An aluminium cooler must be held on a 20 W processor by one part that goes on and off by hand, with no screws through the board.

Origin: the processor's centre, on the board's top.

- The cooler has a groove along y at x = 0. It is 1.9 mm wide, its floor is 11.0 mm above the board, and the fins beside it rise far higher.
- The cooler ends at y = ±19 and x = ±21.45.
- Two wire loops are soldered to the board at (20, 23.85) and (-20, -23.85). Each has a bar 1 mm thick along x, with its underside 3.7 mm above the board.
- Press the cooler down with 20 to 30 N, centred on the processor.
- Keep that force through years of warm air.

Make 4,000 a year.

The loops sit at opposite corners, so a Z of spring wire reaches both and presses in the middle. It is bent from 1.4 mm stainless spring steel 301, which fits the 1.9 mm groove.

The straight middle lies in the groove. Beyond the cooler's ends, at y = ±27, the wire turns sideways for 20 mm, drops 8.7 mm below the middle's level, and turns inward into a hook, 5 mm long, under each loop's bar. The arms pass the cooler with 7.3 mm to spare.

Force comes mostly from twisting the middle. Each arm is bent up 20° further than it sits, from a kink 5 mm along it. Hooking it down winds the middle up and gives about 23 N in all. Each arm then carries 11.5 N at 20 mm, so the wire bends at 32 × 230 / (π × 1.4³) = 850 MPa, which hard-drawn spring wire stands.

The hooks turn inward so that the clip goes on by hand. With arms close to the cooler, at y = ±20.35, and hooks turned outward, it can't: once one end is hooked, the other's tip must come in 3 mm to pass its bar, and the arm meets the cooler after 0.65 mm. From outside the loops, the tip at y = 22 only has to go out 2.35 mm to pass the bar's outer edge at 24.35, with nothing in its way, and then springs in under the bar. The price is a middle 54 mm long, which twists more easily than the 40.7 mm between closer arms, so each arm is bent up 20° instead of 16° for the same 23 N.

The model, in CadQuery:

```python
"""Sink clip, drawn as it sits when hooked down.

Origin: over the processor's centre, on the axis of the wire's middle, 11.7 mm above the board's top.
"""

from math import radians, tan
import cadquery as cq

CLIP_D = 1.4
CLIP_R = 2
CLIP_Y = 27
CLIP_REACH = 20
CLIP_DROP = 8.7
CLIP_HOOK = 5  # inward, to spring under the bar from outside its loop
CLIP_KINK, CLIP_RISE = 5, 5  # along each arm, and degrees up from there


def clip_path():
    knee = (CLIP_REACH - CLIP_KINK) * tan(radians(CLIP_RISE))
    half = [
        (0, CLIP_Y, 0),
        (CLIP_KINK, CLIP_Y, 0),
        (CLIP_REACH, CLIP_Y, knee),
        (CLIP_REACH, CLIP_Y, -CLIP_DROP),
        (CLIP_REACH, CLIP_Y - CLIP_HOOK, -CLIP_DROP),
    ]
    return [(-x, -y, z) for x, y, z in half[::-1]] + half


points = clip_path()
d = CLIP_D
r = CLIP_R

path = cq.Wire.makePolygon([cq.Vector(*p) for p in points]).fillet(r)

result = cq.Workplane("XZ", origin=points[0]).circle(d / 2).sweep(path)
```
